Owners must be able to push an obstacle sensor onto their drone's roof and pull it off again, by hand and many times. Your part joins the sensor's head to the roof.

Datum: the roof's seat, z 0; x from the centre plane, y aft. The seat is a recess 20.8 wide, from y −12.5 to 14.7. At each side a slot, 6.4 long about y −2.2, opens inside x 10.4; below it a ledge ends at z −6.1. The head's floor lies at z 14. It has two 1.5 mm holes at (±4.5, 0.3), and two 1.4 mm screws come through it from below at (±3.7, −3.9). A plug, 8.4 x 2.2, passes down through you at y 4.

The turret weighs about 6 g and sees a 1 m drop in its box. Make 100,000 a year.

Frequent pushing and pulling calls for sprung hooks, and ABS bends far enough while staying stiff as a stand. I injection mould the base as a hollow stepped tower with 1.1 mm walls, open below, so that a screwdriver reaches the head's screws.

Two hooks, 6 mm wide and about 1 mm thick, hang from the lowest step. Their barbs stand out 0.5 mm and catch 0.4 mm under the ledges. Passing them strains the hook by at most 3·1.0·0.4/(2·6.6²) = 1.4 %, less what the wall above gives. The barbs slope both ways, so a pull frees them too. They stand outside the tower's wall, which spares the mould a slide.

On top, two 1.4 mm pegs locate the head, beside the screw holes and a window for the plug. Two side windows, shut off from below, are moulded in as well.

CAD program (FreeCAD, mm):

```python
"""Turret base. Its two barbs slope both ways, so that the user can push it on and pull it off; each hook bends 0.4, a strain of about 1 %.
The roof's seat, z 0 in the brief, lies at z 43.1 here; x and y are the same."""

import math
import FreeCAD as App
import Part
from FreeCAD import Vector

WALL = 1.1
RIB = 1.0
DRAFT = 0.8
SMALL_SCREW_CLEAR = 1.6
SEAT_TOP = 43.1
PLINTH = [(10.3, -12.4, 14.6, SEAT_TOP), (9.6, -11.6, 13.7, 49.7)]
TIER = [(8.6, -10.0, 9.4, 49.7), (8.2, -9.3, 8.8, 55.6)]
NECK = [(6.9, -7.6, 7.6, 55.6), (6.8, -7.5, 7.5, 57.1)]
HEAD_Z = 57.1
TURRET_SCREWS = [(-3.7, -3.9), (3.7, -3.9)]
TURRET_PEGS = [(-4.5, 0.3), (4.5, 0.3)]
DOWEL_D = 1.4
HEADER_Y, HOOK_Y, HOOK_W, HOOK_T, BARB, LEDGE_Z = 4.0, -2.2, 6.0, 0.95, 0.5, 37.0


def lean(height, angle=DRAFT):
    return abs(height) * math.tan(math.radians(angle))


def rectangle(x0, x1, y0, y1, z, r=0.0, inset=0.0):
    """A rectangular wire at height z, with corners of radius r, moved inward by inset."""
    (x0, x1), (y0, y1) = sorted((x0, x1)), sorted((y0, y1))
    x0, x1, y0, y1 = x0 + inset, x1 - inset, y0 + inset, y1 - inset
    corners = [Vector(x0, y0, z), Vector(x1, y0, z), Vector(x1, y1, z), Vector(x0, y1, z)]
    if not r:
        return Part.makePolygon(corners + [corners[0]])
    r -= inset
    edges = []
    for k, p in enumerate(corners):
        after = corners[(k + 1) % 4]
        a = (p - corners[k - 1]).normalize()
        b = (after - p).normalize()
        start, end = p - a * r, p + b * r
        middle = start + b * r + (a - b) * (r / math.sqrt(2))
        edges.append(Part.Arc(start, middle, end).toShape())
        edges.append(Part.LineSegment(end, after - b * r).toShape())
    return Part.Wire(edges)


def tier_plan(row, z, depth=0.0, r=1.6):
    return rectangle(-row[0], row[0], row[1], row[2], z, r, depth)


def turret_steps(depth=0.0):
    steps = []
    for k, (low, high) in enumerate((PLINTH, TIER, NECK)):
        lower = tier_plan(low, low[3] - depth * (k > 0), depth)
        upper = tier_plan(high, high[3] - depth, depth)
        steps.append(Part.makeLoft([lower, upper], True, True))
    return steps


def turret_window(side):
    """A pocket that narrows toward its top."""
    z0, z1 = PLINTH[1][3] - WALL - 0.5, TIER[0][3] + 2.6
    sides = (side * 6.8, side * (TIER[0][0] + 0.05), 3.6, 7.4)
    return Part.makeLoft([rectangle(*sides, z0), rectangle(*sides, z1, inset=lean(z1 - z0))], True, True)


half = PLINTH[0][0]
hook = [(half - WALL, SEAT_TOP), (half - HOOK_T + 0.1, LEDGE_Z - 1.7), (half, LEDGE_Z - 1.7), (half + BARB, LEDGE_Z - 0.7), (half + BARB, LEDGE_Z - 0.35), (half + 0.05, LEDGE_Z), (half - 0.02, SEAT_TOP)]

plinth, tier, neck = turret_steps()
part = plinth.fuse(tier).fuse(neck).removeSplitter()
shelves = [f for f in part.Faces if min(abs(f.CenterOfMass.z - z) for z in (PLINTH[1][3], TIER[1][3])) < 0.01]
part = part.makeChamfer(0.35, [e for f in shelves for e in f.OuterWire.Edges])
for step in turret_steps(WALL):
    part = part.cut(step)

for s in (-1, 1):
    part = part.cut(turret_window(s))
    points = [Vector(s * x, HOOK_Y - HOOK_W / 2, z) for x, z in hook]
    profile = Part.Face(Part.makePolygon(points + [points[0]]))
    part = part.fuse(profile.extrude(Vector(0, HOOK_W, 0)))

for x, y in TURRET_PEGS:
    part = part.fuse(Part.makeCone(DOWEL_D / 2, DOWEL_D / 2 - lean(RIB, 5), RIB, Vector(x, y, HEAD_Z)))

for x, y in TURRET_SCREWS:
    part = part.cut(Part.makeCylinder(SMALL_SCREW_CLEAR / 2, HEAD_Z - TIER[1][3], Vector(x, y, TIER[1][3])))
    # A chamfer at the mouth of the hole
    mouth = SMALL_SCREW_CLEAR / 2 + 0.2
    part = part.cut(Part.makeCone(mouth, mouth - 0.3, 0.3, Vector(x, y, HEAD_Z - WALL)))

part = part.cut(Part.makeBox(8.8, 2.6, HEAD_Z - TIER[1][3], Vector(-4.4, HEADER_Y - 1.3, TIER[1][3])))

result = part.removeSplitter()
Part.show(result)
```
